Between the lid and the fixed deck of a pool robot lies a wide gap that needs a fixed trim, with openings through which the space under the covers can flood and vent. With y aft from the robot's centre and z up from the tread, the lid's notch is 185 mm wide with 24 mm corners and its front edge at y = 15 to 17; the deck's front edge is at y = 39. The lid's surface is at about z = 238 in the middle here and falls to about 232 at the notch's sides; a rim 5 mm wide round the notch lies 1.2 mm lower. The lid swings up about an axis at y = 72, z = 220, and the trim must not touch it. Two bosses under the deck, at x = ±52, y = 49, end at z = 218.5 and take ST2.9 screws from below. The trim carries only its own weight and a leaning hand, in sun and pool water. 20,000 are needed a year.

The strip is an open-bottomed ASA shell with 2.5 mm walls, moulded for its curved top and drawn straight up. ASA stands the sun.

Its outline follows the lid's notch with a gap of about 2 mm. As the lid lifts past, its edge moves back by well under 1 mm, so they stay clear. The top lies 1.8 mm below the lid's surface, and so 0.6 mm below the rim round the notch. At the rear the strip's face and the deck's lean apart, which leaves a gap at the top of about 1.4 mm in the middle and 1.7 mm at the ends.

Two flat tabs reach back under the deck to the bosses, so the screws are hidden and go in from below.

Two slots run parallel to the notch, one inside the other, and curl back at the ends. They are about 3 mm wide and stop 4.5 mm short of the deck's edge, which leaves the rear of the strip in one piece. Their sides widen upward, so the tool needs no slides.

Without ribs, the strip would be too weak for a leaning hand. The bar between the slots is 160 mm long, 3.5 mm wide and 2.5 mm thick, and would be held only at its ends. Reckoned as a flat bar, it would bend about 20 mm under 10 N from a finger, at 10 × 160 / 8 / 3.65 = 55 MPa, and ASA yields at about 45 MPa. The strip also overhangs its tabs: 50 N in line with one of them, 19 mm ahead of the screw's head, would give 50 × 19 / 12.5 = 76 MPa in a plain tab.

So eleven ribs, 1.5 mm thick at the root, run under the top from the front wall to the rear one, at x = 0, ±16, ±32, ±47, ±57 and ±69. The bar then spans 16 mm at most, and takes even 50 N at 50 × 16 / 8 / 3.65 = 27 MPa. The ribs cross the slots 2 mm below the top, and take about a tenth of their opening. The four at x = ±47 and ±57 reach down to z = 210 and run on under the tabs' edges, which brings a tab to 50 × 19 / 37 = 26 MPa.

The deck's bosses see 42 MPa under the same load. The deck's designer is asked for a rib 2 mm thick from each boss to the deck's front wall, down to z = 219. That brings them to about 26 MPa, and clears the tabs by 0.5 mm.

The model, in CadQuery:

```python
"""Vent strip."""

import math
import cadquery as cq

DRAFT = 0.6
SEAM = 0.5  # gap between two covers
FAR = 300  # reach of a cutting body
SMALL_CLEAR = 3.2
CANOPY = [(-225, 200, 96, 188, 133, 158, -0.5), (-200, 209, 98, 199, 136, 164, -0.5), (-175, 216, 101, 206, 140, 168, 0), (-145, 222.5, 105, 212, 146, 170, 1), (-114, 227.5, 108, 217.5, 149, 171, 2.5),
          (-79, 232, 110, 222.5, 151, 171.5, 3.5), (-40, 235.5, 111, 226, 153, 171, 4.5), (2, 237.5, 112, 228.5, 154, 169.5, 5), (46, 238.5, 112, 229.5, 155, 168, 5.5), (90, 239, 111, 230, 155, 166.5, 5.5)]
DECK_X = 91.8
DECK_FRONT = 39
NOTCH_Y = 15
NOTCH_R = 24
STRIP_SCREWS, STRIP_Z = [(-52, 49), (52, 49)], 216
TAB_T = 2.5
RIB_T, RIBS_X = 1.6, (-69, -57, -47, -32, -16, 0, 16, 32, 47, 57, 69)
TAB_RIBS_X, TAB_RIB_Z = (-57, -47, 47, 57), 210  # these run on under the tabs' edges


def lean(length, degrees=DRAFT):
    return length * math.tan(math.radians(degrees))


def polar(r, degrees, at=(0, 0)):
    return at[0] + r * math.cos(math.radians(degrees)), at[1] + r * math.sin(math.radians(degrees))


def between(low, high):
    """A ruled body from one outline to another."""
    return cq.Workplane(obj=cq.Solid.makeLoft([low, high], True))


def along_x(points):
    """A bar across the robot, from its (y, z) outline."""
    return cq.Workplane("YZ").polyline(points).close().extrude(FAR, both=True)


def moved_in(points, depths):
    """A clockwise chain of corners, moved inward."""
    points, out = [cq.Vector(*p) for p in points], []
    for k, p in enumerate(points):
        ways = [(b - a).normalized() for a, b in zip(points[max(k - 1, 0):k + 1], points[max(k, 1):k + 2])]
        first, last = (cq.Vector(w.y, -w.x) for w in (ways[0], ways[-1]))
        p = p + (first + last) * ((depths[k] if isinstance(depths, list) else depths) / (1 + first.dot(last)))
        out.append((p.x, p.y))
    return out


def arch(half):
    """The corners of a symmetric outline, given from its top outward and down."""
    return [(-x, y) for x, y in reversed(half) if x] + list(half)


def eased(rows, count):
    """Rows at even steps, on curves that pass through the given ones without overshoot."""
    rates = [[(v - u) / (b[0] - a[0]) for u, v in zip(a, b)] for a, b in zip(rows, rows[1:])]
    slopes = [rates[0], *([2 * p * q / (p + q) if p * q > 0 else 0 for p, q in zip(a, b)] for a, b in zip(rates, rates[1:])), rates[-1]]
    out = []
    for i in range(count):
        s = rows[0][0] + (rows[-1][0] - rows[0][0]) * i / (count - 1)
        k = max(j for j in range(len(rates)) if rows[j][0] <= s)
        h = rows[k + 1][0] - rows[k][0]
        t = (s - rows[k][0]) / h
        out.append([(1 + 2 * t) * (1 - t) ** 2 * a + t * (1 - t) ** 2 * h * p + t * t * (3 - 2 * t) * b + t * t * (t - 1) * h * q for a, b, p, q in zip(rows[k], rows[k + 1], slopes[k], slopes[k + 1])])
    return out


def bulged(a, b, bulge=0):
    """The middle of a span that stands out from its chord."""
    k = bulge / math.dist(a, b)
    return (a[0] + b[0]) / 2 - k * (b[1] - a[1]), (a[1] + b[1]) / 2 + k * (b[0] - a[0])


def flowing(rows, count, half_section, inset):
    """A loft along y. A half section runs from the crown outward, corners and span middles in turn."""
    rows = eased(rows, count)
    chains = [arch(half_section(*row[1:])) for row in rows]
    wires = []
    for k, (row, chain) in enumerate(zip(rows, chains)):
        a, b = max(k - 1, 0), min(k + 1, count - 1)
        normals = [(cq.Vector(*q) - cq.Vector(*p)).normalized() for p, q in zip(chain, moved_in(chain, 1))]
        slopes = [n.dot(cq.Vector(*q) - cq.Vector(*p)) / (rows[b][0] - rows[a][0]) for n, p, q in zip(normals, chains[a], chains[b])]
        points = [cq.Vector(u, row[0], v) for u, v in moved_in(chain, [inset * math.hypot(1, s) for s in slopes])]
        for i in (0, -1):
            points[i] = cq.Vector(points[i].x, row[0], chain[i][1])
        spans = [cq.Edge.makeBezier([p, m * 2 - (p + q) * 0.5, q]) for p, m, q in zip(points[::2], points[1::2], points[2::2])]
        wires.append(cq.Wire.assembleEdges([*spans, cq.Edge.makeLine(points[-1], points[0])]))
    return cq.Workplane(obj=cq.Solid.makeLoft(wires))


def canopy(inset):
    """Crown, chamfered crease and sides of the lid's outer surface."""
    def half(crown, x, z, valley_x, valley_z, bulge):
        top, band, foot = (x - 2, z + 0.3), (x + 5, z - 3.8), (valley_x + 5 - bulge * 0.5, valley_z - 5.5)
        return [(0, crown), top, bulged(top, band, 0.4), band, bulged(band, foot, bulge), foot, (foot[0] + 0.5, foot[1] - 12), (foot[0] + 1, 120)]
    return flowing(CANOPY, 16, half, inset)


def notch(inset, z, end=FAR):
    """The plan of the lid's notch round the vent strip and the deck."""
    x, r, y = DECK_X + 0.9 - inset, NOTCH_R - inset, NOTCH_Y + 2 + inset
    return (
        cq.Workplane(origin=(0, 0, z))
        .moveTo(x, end)
        .lineTo(x, y + r)
        .threePointArc(polar(r, -45, (x - r, y + r)), (x - r, y))
        .threePointArc((0, y - 2), (r - x, y))
        .threePointArc(polar(r, 225, (r - x, y + r)), (-x, y + r))
        .lineTo(-x, end)
        .close()
        .val()
    )


def strip_body(inset):
    end = DECK_FRONT - SEAM - inset
    return (
        between(notch(1.5 + inset, STRIP_Z - 10, 60), notch(2.1 + inset, 250, 60))
        .intersect(canopy(1.8 + inset))
        .intersect(along_x([(0, 190), (end, 190), (end - 0.7, 250), (0, 250)]))
    )


def rib(x, low):
    """A rib from front to rear that narrows toward its foot."""
    top, foot = RIB_T / 2, RIB_T / 2 - lean(236 - low)
    return (
        cq.Workplane("XZ")
        .polyline([(x - foot, low), (x + foot, low), (x + top, 236), (x - top, 236)])
        .close()
        .extrude(-80)
    )


strip = (
    strip_body(0)
    .cut(strip_body(TAB_T))
    .cut(cq.Workplane().box(2 * FAR, 2 * FAR, STRIP_Z, centered=(True, True, False)))
)

for x, y in STRIP_SCREWS:
    front, rear = DECK_FRONT - 2.5, y + 5
    tab = cq.Sketch().rect(12, rear - front).vertices().fillet(1)
    strip = strip.union(
        cq.Workplane(origin=(x, (front + rear) / 2, STRIP_Z)).placeSketch(tab).extrude(TAB_T, taper=1)
    )
    strip = strip.cut(cq.Workplane(origin=(x, y, STRIP_Z)).circle(SMALL_CLEAR / 2).extrude(TAB_T))

for inset in (6.5, 13):  # two vents that curl back at their ends
    slot = between(notch(inset + 0.1, 220), notch(inset - 0.3, 250)).cut(
        between(notch(inset + 2.7, 220), notch(inset + 3.1, 250))
    )
    strip = strip.cut(
        slot.intersect(cq.Workplane().box(2 * FAR, DECK_FRONT - 4.5, FAR, centered=(True, False, False)))
    )

inside = strip_body(2)
for x in RIBS_X:  # they cross the slots below the top, and carry the bar between these
    strip = strip.union(rib(x, STRIP_Z + 1).intersect(inside))

under_tabs = along_x([(22, STRIP_Z + 2), (36, TAB_RIB_Z), (52.8, TAB_RIB_Z), (53, STRIP_Z + 2)])
for x in TAB_RIBS_X:
    strip = strip.union(rib(x, 200).intersect(under_tabs))

result = strip
```
